Three of these hold the two levels of a small quadcopter apart, so 900 are needed a year.
- Distance between the levels: 14.5 mm.
- Below: a nylon deck, 1.9 mm thick at this place, with a 2.4 mm screw hole and a clear, flat circle of 5.4 mm round it.
- Above: a glass-epoxy plate, 2 mm thick, with a 2.2 mm hole.
- An M2 screw comes from each side. The lower one reaches 2.8 mm into the part, the upper one 3 mm.
- Each screw pulls with 200 N, and the nylon must not creep under it.
- Wires and plugs pass close by above the deck, so the part should be slim there.
- Every gram counts.

The nylon decides the shape. A plain 3.5 mm post round a 2.4 mm hole would press on it with 200 / 5.1 = 39 MPa. A foot 5 mm across and 0.6 mm thick brings that down to 13 MPa and still fits the clear 5.4 mm circle. Above the foot the post is 3.5 mm thick, which leaves 0.75 mm of wall round the M2 thread.

The upper end needs no foot. Even inside its 0.3 mm bevel it presses with about 70 MPa, which glass epoxy bears easily.

Aluminium 6061-T6 is light and takes a good M2 thread. The post is turned from 5 mm rod, the foot's own diameter, and drilled through at 1.6 mm. Each end is tapped 4.5 mm deep, more than either screw reaches, and a 0.2 mm radius eases the corner between foot and post.

The part in build123d (millimetres):

```python
"""Standoff."""

from build123d import *

POST_D, POST_L, POST_THREAD, POST_EDGE = 3.5, 14.5, 4.5, 0.3
FOOT_D, FOOT_T = 5, 0.6  # spreads a post's clamp over the nylon
M2 = 2
M2_CORE = 1.6


def rounded(corners):
    """A face through (x, y) or (x, y, radius) corners."""
    with BuildSketch(mode=Mode.PRIVATE) as face:
        with BuildLine():
            Polyline(*[c[:2] for c in corners], close=True)
        make_face()
        for x, y, *radius in corners:
            if radius and radius[0]:
                fillet(face.vertices().sort_by_distance((x, y, 0))[0], radius[0])
    return face.sketch


def turned(profile):
    """Revolves (radius, z) corners about z, in the piece that is being built."""
    with BuildSketch(Plane.XZ) as section:
        add(rounded(profile))
    revolve(section.sketch, Axis.Z)


r, edge = POST_D / 2, POST_EDGE
with BuildPart() as post:
    turned([(M2 / 2, 0), (FOOT_D / 2, 0), (FOOT_D / 2, FOOT_T), (r, FOOT_T, 0.2), (r, POST_L - edge), (r - edge, POST_L), (M2 / 2, POST_L),
            (M2 / 2, POST_L - POST_THREAD), (M2_CORE / 2, POST_L - POST_THREAD), (M2_CORE / 2, POST_THREAD), (M2 / 2, POST_THREAD)])

result = post.part
```
